- A visible cover on the left side of a robot's column. It hides a seam and two peg holes, and lets a loudspeaker be heard.
- Datum: the upright seam between front and rear shell; heights from the floor. The shells' outside lies about 200 mm from the robot's middle here, and curves in both directions.
- Three sound holes, 24 mm across, 28 mm ahead of the seam at heights 1,014, 1,041 and 1,068 mm.
- Two 4.5 mm peg holes, 10 mm ahead of the seam at heights 900 and 1,130 mm.
- The rear shell comes off for service; the front shell stays.
- Three black grilles, 40 x 8 x 3 mm with round ends, are to be set into the cover.
- No load but a brushing hand. It may stand out 12 mm at most.
- 200 a year of this hand.

The back of the cover has to follow a shell that curves both ways, and this hand is needed only 200 times a year. A mould for it would hardly pay, so it is sintered in PA12 and painted.

The shape is an upright oval, about 76 x 250 mm, centred 10 mm ahead of the seam at 1,015 mm. Its ends reach 10 mm past both peg holes. It is bonded to the front shell and only overhangs the rear one, by 28 mm, so the rear shell still comes off.

It stands out about 7.5 mm in the middle and is hollow behind a 2.5 mm wall. The sound therefore spreads behind it and leaves by three upright slots, which don't have to face the three holes. The slots are 40.2 x 8.2 mm, 0.1 mm larger than the grilles all round, which leaves room for glue. They lean by 3 to 11 degrees; that is a matter of looks.

The part in build123d (millimetres):

```python
"""Left trim."""

import math
from functools import cache
from build123d import *

SKIN = 2.5
BOND = 0.15  # glue line


def sin(angle):
    return math.sin(math.radians(angle))


def cos(angle):
    return math.cos(math.radians(angle))


def tan(angle):
    return math.tan(math.radians(angle))


FOOT_Z = 323
SHOULDER_Z, SHOULDER_R, SHOULDER_SLOPE, DRAFT = 1220, 16, 15, 2
COLUMN = [(FOOT_Z, 211, 211, 211, 2, 0, 0, 1, 0),
          (430, 191, 191, 191, 2, 0, 0, 1, 0),
          (560, 184, 179, 179, 2, 0, 0.8, 1, 0),
          (680, 186, 173, 172, 2.1, 0, 1, 1, 0),
          (780, 190, 166, 166, 2.25, 0, 1, 1, 0),
          (840, 194, 160, 162, 2.35, 1, 0, 1, 0),
          (980, 201, 142, 150, 2.6, 1, 0, 1, 0),
          (1080, 200, 121, 138, 2.7, 1, 0, 0.6, 0.2),
          (SHOULDER_Z - SHOULDER_R, 193, 87, 121, 2.7, 0, 0, 0.3, 1)]
CREASE_X, CHANNEL_X, CHANNEL_DEPTH, FLANK = 63, 52, 4, 0.8
TRIM_Y, TRIM_Z = -10, 1015
TRIM = [(190, 38.5, 125.5), (203, 38, 125), (205, 33, 119), (207, 23, 107), (208, 8, 85)]  # x, half depth, half height
GRILLES = [(-26, 1096, -11), (-34, 1040, -3), (-34, 987, 3)]
GRILLE = (40, 8)
CUT = Mode.SUBTRACT


def oval(a, b):
    with BuildSketch() as shape:
        Ellipse(a, b)
    return shape.sketch


def between_rows(rows, z):
    """The row at z, on smooth curves through the given rows."""
    k = max(i for i in range(len(rows) - 1) if i == 0 or rows[i][0] <= z)
    steps = [b[0] - a[0] for a, b in zip(rows, rows[1:])]
    h, t, row = steps[k], (z - rows[k][0]) / steps[k], []
    for values in list(zip(*rows))[1:]:
        rates = [(b - a) / s for a, b, s in zip(values, values[1:], steps)]
        slopes = [(p * v + q * u) / (u + v) if p * q > 0 else 0 for p, q, u, v in zip(rates, rates[1:], steps, steps[1:])]
        slopes = [1.5 * rates[0] - slopes[0] / 2, *slopes, 1.5 * rates[-1] - slopes[-1] / 2]
        row.append((1 - t) ** 2 * ((1 + 2 * t) * values[k] + t * h * slopes[k]) + t * t * ((3 - 2 * t) * values[k + 1] + (t - 1) * h * slopes[k + 1]))
    return row


def skin_point(side, strip, t, z):
    """A point of the column's front (side -1) or back, t of the way across one of its upright strips."""
    half, front, back, n, facets, channel, swell, slope = between_rows(COLUMN, z)
    depth = front if side < 0 else back
    oval = lambda x: depth * (1 - abs(x / half) ** n) ** (1 / n)
    flank = FLANK * half
    if strip == "flank":
        start = math.degrees(math.atan2(FLANK, oval(flank) / depth)) if side < 0 else -90
        angle = start + (90 - start) * t
        r = (abs(sin(angle)) ** n + abs(cos(angle)) ** n) ** (-1 / n)
        x, y = half * r * sin(angle), depth * r * cos(angle)
    else:
        x0, x1 = {"floor": (-CHANNEL_X, CHANNEL_X), "bevel": (CHANNEL_X, CREASE_X), "facet": (CREASE_X, flank)}[strip]
        x, crest = x0 + (x1 - x0) * t, oval(CREASE_X)
        y = oval(x) + (crest + (oval(flank) - crest) * t * (strip == "facet") - oval(x)) * facets
        if strip != "facet":
            y += (crest - CHANNEL_DEPTH * (1 - t * (strip == "bevel")) - y) * channel
        y = oval(flank) + (y - oval(flank)) * swell
    return Vector(x * (1 - y * tan(DRAFT) / half), side * y, z - y * slope * tan(SHOULDER_SLOPE if side < 0 else DRAFT))


def column_section(side, z, inset, roll=0):
    """Half a section of the column, inset under its skin; roll is the angle reached round the shoulder's edge."""
    up = Vector(0, side * between_rows(COLUMN, z)[-1] * tan(SHOULDER_SLOPE if side < 0 else DRAFT), 1).normalized()

    def station(strip, t):
        point = skin_point(side, strip, t, z)
        along = (skin_point(side, strip, t + 0.001, z) - skin_point(side, strip, t - 0.001, z)).normalized()
        out = along.cross(up) * -side
        climb = point - skin_point(side, strip, t, z - 0.01)
        lean = -climb.dot(out) / climb.dot(up)
        rise = (SHOULDER_R - inset) * sin(roll)
        step = inset * math.hypot(1, lean) + (SHOULDER_R - inset) * (1 - cos(roll)) + rise * lean
        return point + up * rise, out * step, along

    counts = {"floor": 5, "bevel": 2, "facet": 5, "flank": 10} if side < 0 else {"flank": 31}
    strips = [[station(strip, i / (count - 1)) for i in range(count)] for strip, count in counts.items()]
    lines = [[point - step for point, step, _ in strip] for strip in strips]
    for k in range(1, len(strips)):
        (point, before, u), (_, after, v) = strips[k - 1][-1], strips[k][0]
        lines[k - 1][-1] = lines[k][0] = point - (before + after) / (1 + u.dot(v))
    flip = lambda p: Vector(-p.X, p.Y, p.Z)
    lines[0][0] = flip(lines[0][-1])
    lines.append([lines[-1][-1], lines[-1][-1] + strips[-1][-1][2] * (32 + inset)])
    lines = [[flip(p) for p in line[::-1]] for line in lines[:0:-1]] + lines
    return Wire([*(Edge.make_spline(line, parameters=list(range(len(line)))) for line in lines), Edge.make_line(lines[-1][-1], lines[0][0])])


@cache
def column(side, inset=0):
    """The front or back half of the column as one solid, reaching past the seam."""
    top = SHOULDER_Z - SHOULDER_R
    levels = [FOOT_Z + (top - 42 - FOOT_Z) * i / 30 for i in range(31)] + [top - 23, top - 11, top - 4, top]
    return Solid.make_loft([column_section(side, z, inset) for z in levels] + [column_section(side, top, inset, roll) for roll in range(15, 91, 15)])


@cache
def trim_body(inset):
    with BuildPart() as part:
        loft([Plane.YZ.offset(x - inset) * Pos(TRIM_Y, TRIM_Z) * oval(a - inset, b - inset) for x, a, b in TRIM], ruled=True)
    return part.part


@cache
def make_left_trim():
    """Covers the seam at the speaker."""
    with BuildPart() as part:
        add(trim_body(0))
        add(trim_body(SKIN), mode=CUT)
        add(Pos(BOND, 0, 0) * column(-1), mode=CUT)
        with BuildSketch(Plane.YZ):
            for y, z, lean in GRILLES:
                with Locations((y, z)):
                    SlotOverall(GRILLE[0] + 0.2, GRILLE[1] + 0.2, rotation=90 + lean)
        extrude(amount=250, mode=CUT)
    return part.part


result = make_left_trim()
```
